For the forearm drive of a robot, 200 a year, a small gear is wanted on a servo motor's shaft, to turn a 56-tooth wheel of module 1.5 at 61.5 mm centres. From the motor's mounting face the shaft, 19 across with a 6 x 6 key and an M6 thread in its end, has its shoulder at 4 and ends at 35, a lip seal in the housing wall runs at 4 to 11 and can be had for any usual shaft size, and the wheel's teeth lie at 29 to 41. The tooth force peaks at about 560 N, the motor turns at up to 4850 rpm, gear grease must not reach it, and it must be possible to draw the motor straight out with the gear on it.

Drawing the motor out decides the proportions: everything ahead of the seal must be smaller than the seal's track. The centres leave 26 teeth, 42 mm over their tips, so I make the track 45 mm.

The wheel's teeth begin only 29 mm from the motor face, while the shaft runs on to 35. The gear therefore sits over the shaft's end, with its bore and keyway blind. The keyway runs out into a 26 mm groove at 31 to 36, which leaves 4.6 mm of metal under the tooth roots. A 6 mm floor closes the end but for a 6.4 mm hole, where an M6 screw with a bonded seal holds gear to shaft and keeps the grease out.

A 34 mm neck behind the teeth frees the hob. Teeth and seal track both need a hard skin, so the steel is 16MnCr5, hobbed, case-hardened and ground.

The model, in CadQuery:

```python
"""J4 pinion."""

import math
import cadquery as cq

LEAD_IN = 0.5
CLOSE = {6: 6.4, 8: 8.4, 12: 12.5}  # under a bonded seal, whose lip must be carried all round

MOTOR_SHAFT = 19
MOTOR_KEY = (6, 6, 25)
MOTOR_KEY_DEPTH = 3.5
SHAFT_SHOULDER = 4
GEAR_MODULE = 1.5
PINION_TEETH = 26
GEAR_LOW = 901
GEAR_WIDTH = 12
BACKLASH = 0.12
SEAL_45 = (45, 55, 7)
J4_MOTOR_FACE = 872


def toothed(plane, module, teeth):
    """Outline of an involute spur gear of 20 degrees, with a tooth on +x."""
    pitch = module * teeth / 2
    base, root, tip = pitch * math.cos(math.radians(20)), pitch - 1.25 * module, pitch + module

    def polar(r, angle):
        return r * math.cos(angle), r * math.sin(angle)

    def flank(r, side, turn):
        lean = math.acos(min(base / r, 1))
        half = (math.pi * module / 2 - BACKLASH) / (2 * pitch) + math.tan(math.radians(20)) - math.radians(20) - math.tan(lean) + lean
        return polar(r, turn + side * half)

    start, step = max(base, root), 2 * math.pi / teeth
    middle = (2 * start + tip) / 3
    gear = plane.moveTo(*flank(root, -1, 0))
    for turn in (k * step for k in range(teeth)):
        if start > root:
            gear = gear.lineTo(*flank(start, -1, turn))
        gear = (
            gear.threePointArc(flank(middle, -1, turn), flank(tip, -1, turn))
            .threePointArc(polar(tip, turn), flank(tip, 1, turn))
            .threePointArc(flank(middle, 1, turn), flank(start, 1, turn))
        )
        if start > root:
            gear = gear.lineTo(*flank(root, 1, turn))
        gear = gear.threePointArc(polar(root, turn + step / 2), flank(root, -1, turn + step))
    return gear.close()


tip_circle = GEAR_MODULE * (PINION_TEETH + 2)
keyway_reach = MOTOR_SHAFT / 2 + MOTOR_KEY[1] - MOTOR_KEY_DEPTH + 0.3

J4_PINION_END = GEAR_LOW + GEAR_WIDTH + 1 - J4_MOTOR_FACE
low = J4_PINION_END - GEAR_WIDTH - 2
seal, tip, bore = SEAL_45[0] / 2, tip_circle / 2, MOTOR_SHAFT / 2

# (radius, z) of the turned piece, with a lead-in on each corner that stands out
outside = [
    (seal - LEAD_IN, SHAFT_SHOULDER),
    (seal, SHAFT_SHOULDER + LEAD_IN),
    (seal, 12 - LEAD_IN),
    (seal - LEAD_IN, 12),
    (17, 12),
    (17, low),
    (tip - LEAD_IN, low),
    (tip, low + LEAD_IN),
    (tip, J4_PINION_END - LEAD_IN),
    (tip - LEAD_IN, J4_PINION_END),
]
inside = [
    (bore + LEAD_IN, SHAFT_SHOULDER),
    (bore, SHAFT_SHOULDER + LEAD_IN),
    (bore, 31 - LEAD_IN),
    (bore + LEAD_IN, 31),
    (13, 31),
    (13, 36),
    (CLOSE[6] / 2, 36),
    (CLOSE[6] / 2, J4_PINION_END),
]
piece = cq.Workplane("XZ").polyline(outside + inside[::-1]).close().revolve(360, (0, 0), (0, 1))

# the metal around the teeth
blank = cq.Workplane("XY").workplane(offset=low).circle(tip_circle)
gaps = toothed(blank, GEAR_MODULE, PINION_TEETH).extrude(J4_PINION_END - low)

keyway = (
    cq.Workplane("XY")
    .box(keyway_reach, MOTOR_KEY[0], 31 - SHAFT_SHOULDER, centered=(False, True, False))
    .translate((0, 0, SHAFT_SHOULDER))
)

result = piece.cut(gaps).cut(keyway)
```
